- Carries a paralysed wearer's right foot inside a shoe, over the flat steel arm of an exoskeleton.
- Datum: the foot's middle line, below the ankle axis, on the shoe's floor.
- Shoe inside, size 43: from 67 mm behind to 206 mm ahead, 102 mm wide at the ball, 71 mm at the heel, 12 mm of height to spare. Ahead of 122 mm its floor rises, by 6 mm at 148 mm. Other sizes follow.
- Steel arm, 6.35 mm thick, on the floor: from 24 mm behind to 42 mm ahead, reaching 26 mm inward. A tongue narrows from 40 to 28 mm and ends 118 mm ahead. On the outer side the arm bends up at 66°, round an inner radius of 19 mm, starting 16 mm out.
- M4 threads in the arm: 12 mm behind, at 15 mm inward and 5 mm outward; on the middle line, 70 and 105 mm ahead.
- A 2 mm liner goes on top.
- The arm takes the 1,000 N at the ball; the toes must flex.
- Sweat; 100 a year.

Every shoe size needs its own shape, so a mould is out of the question. I sinter it from PA12 powder, which is tough and bears sweat.

The steel arm carries the weight, and the plate only has to spread it. The arm lies flush in a pocket in the underside, with 0.4 mm of play round it, so the plate sits flat in the shoe. Above it 2.6 mm of nylon remains, just enough for the 2.2 mm countersinks of the M4 screws. That makes 8.95 mm, or 10.95 mm with the liner, inside the 12 mm.

The outline is 262 mm long, 90 mm wide at the ball and about 69 mm at the heel, so it slips into the shoe. A notch on the outer side lets the arm rise.

A heel cup with a 2.5 mm wall, about 2.2 mm on the inner side, stands 15 mm above the plate and keeps the foot centred. Its rim stiffens the arch and falls away between 60 and 112 mm ahead. The liner doesn't cover the rim or its ends at the notch, and a paralysed wearer can't feel a square edge press into the skin, so their edges are rounded to 1 mm. Seen from the side, the ends also fall in a curve of 8 mm, and they stand 1 mm back from the notch. Beyond the tongue the underside follows the shoe's rise, and the plate thins to 3 mm and then about 2 mm at the toe, so that it flexes.

The part in CadQuery (millimetres):

```python
"""Right footplate."""

from math import atan2, cos, radians, sin, tan
import cadquery as cq

STIRRUP_T = 6.35
STIRRUP_R = 19
STIRRUP_SOLE = (-42, 24)
STIRRUP_KNEE, STIRRUP_HEEL = -27, 30  # it slants from this height, under the joint, to so far from the foot's middle, close round the heel
STIRRUP_TONGUE = (-118, 14, 26)  # under the ball of the foot: its end, half its width there, and its inner edge at the root
SOLE_TOP, FOOT_X = -75, -53  # from the ankle joint: the arm's top face under the foot, and the foot's middle line
FOOTPLATE_T = STIRRUP_T + 2.6
POCKET_PLAY = 0.4
FOOT_NOTCH = 22
FOOT_SCREWS = [(FOOT_X - 15, 12), (FOOT_X + 5, 12), (FOOT_X, -70), (FOOT_X, -105)]
FOOTPLATE, CUP_WALL, CUP_H = (-199, 63, 45, 37), 2.5, 15  # toe, heel, half widths at the ball and at the ankle; the heel cup
CUP_FALL = (-112, -60)
CUP_EDGE_R, CUP_END_R = 1, 8  # the rim's edges, for skin that feels no pressure; its corners seen from the side
TOE_SPRING = [(-122, 0), (-148, FOOTPLATE_T - 3), (-220, FOOTPLATE_T - 1.7)]  # y and z of the footplate's underside, which thins to flex


def stirrup_plan():
    """Seen from above: the sole, and the tongue that takes the wearer's weight from the ball of the foot."""
    (front, back), (end, tip, root) = STIRRUP_SOLE, STIRRUP_TONGUE
    side = 10 - FOOT_X
    points = [(side, front), (side, back), (-root, back), (-root, front), (-tip, end), (tip, end), (tip, front)]
    plan = cq.Wire.makePolygon([cq.Vector(x, y, 0) for x, y in points], close=True)
    return plan.fillet2D(7, plan.Vertices())


def foot_outline(toe, heel, ball, waist):
    """A left foot's outline about the ankle."""
    points = [(0, heel), (0.72 * waist, 0.7 * heel), (waist, 0.15 * heel), (waist, 0.2 * toe), (ball, 0.55 * toe), (0.68 * ball, 0.86 * toe), (-0.12 * ball, toe),
              (-0.8 * ball, 0.88 * toe), (-ball, 0.58 * toe), (-0.88 * waist, 0.2 * toe), (-0.86 * waist, 0.15 * heel), (-0.66 * waist, 0.7 * heel)]
    return cq.Workplane("XY").spline(points, periodic=True, parameters=list(range(len(points) + 1)), makeWire=True)


def footbed(inset):
    toe, *others = FOOTPLATE
    return foot_outline(toe + inset, *[size - inset for size in others])


def toe_spring():
    return cq.Workplane("YZ").polyline([*TOE_SPRING, (TOE_SPRING[-1][0], 0)]).close().extrude(70, both=True)


def stirrup_notch():
    """Where the stirrup rises through footplate and liner."""
    front, back = STIRRUP_SOLE[0] - 3, STIRRUP_SOLE[1] + 1
    return (
        cq.Workplane("XY")
        .center((FOOT_NOTCH - FOOT_X) / 2, (front + back) / 2)
        .rect(-FOOT_X - FOOT_NOTCH, back - front)
        .extrude(FOOTPLATE_T)
        .edges("|Z")
        .fillet(1)
    )


def cup_wall():
    """The heel cup's wall on the plate. It is drawn deeper and then cut off, so that its round edges run out into the plate."""
    rim, front = FOOTPLATE_T + CUP_H, CUP_FALL[1] + 1.2 * (CUP_FALL[0] - CUP_FALL[1])
    fall = [(CUP_FALL[1], rim), (front, rim - 1.2 * CUP_H), (front, -1)]  # the rim stiffens the arch, and falls to the ball
    ahead, behind = STIRRUP_SOLE[0] - 4, STIRRUP_SOLE[1] + 2  # its ends stand 1 back from the notch
    inner = (
        cq.Workplane("YZ")
        .polyline([(90, -1), (90, rim), *fall]).close()
        .extrude(-70)
        .edges("|X and >Z").fillet(CUP_END_R)
    )
    outer = (
        cq.Workplane("YZ")
        .polyline([(ahead, -1), (ahead, rim), *fall]).close()
        .polyline([(90, -1), (90, rim), (behind, rim), (behind, -1)]).close()
        .extrude(70)
        .edges("|X and >Z").fillet(CUP_END_R)
    )
    wall = footbed(0).extrude(rim + 1).cut(footbed(CUP_WALL).extrude(rim + 1)).intersect(inner.union(outer))
    # the rounding follows the rim's curved edges, and runs on down the straight ones at the notch
    wall = wall.edges().filter(lambda e: e.geomType() != "LINE" and e.positionAt(0.5).z > 1).fillet(CUP_EDGE_R)
    return wall.cut(cq.Workplane("XY").box(140, 300, FOOTPLATE_T, centered=(True, True, False)))


def stirrup_pocket():
    """The stirrup lies flush in the underside, so that the plate sits flat in the shoe."""
    slant = atan2(STIRRUP_KNEE - SOLE_TOP + STIRRUP_T / 2, -FOOT_X - STIRRUP_HEEL)
    bend = STIRRUP_HEEL - (STIRRUP_R + STIRRUP_T / 2) * tan(slant / 2)  # where the sole begins to curve up
    middle, end = [(bend + STIRRUP_R * sin(a), STIRRUP_T + STIRRUP_R * (1 - cos(a))) for a in (radians(15), radians(30))]
    section = (
        cq.Workplane("XZ")
        .moveTo(-60, 0)
        .lineTo(-60, STIRRUP_T)
        .lineTo(bend, STIRRUP_T)
        .threePointArc(middle, end)  # it ends inside the notch
        .lineTo(end[0], 0)
        .close()
        .extrude(-FOOTPLATE[0], both=True)
    )
    outline = stirrup_plan().offset2D(POCKET_PLAY)[0]
    return cq.Workplane("XY").newObject([outline]).toPending().extrude(FOOTPLATE_T).intersect(section)


def make_left_footplate():
    return (
        footbed(0)
        .extrude(FOOTPLATE_T)
        .union(cup_wall())
        .cut(toe_spring())
        .cut(stirrup_pocket())
        .cut(stirrup_notch())
        .copyWorkplane(cq.Workplane("XY", origin=(0, 0, FOOTPLATE_T)))
        .pushPoints([(x - FOOT_X, y) for x, y in FOOT_SCREWS])
        .cskHole(4.5, 8.96, 90)
    )


result = make_left_footplate().mirror("YZ")
```
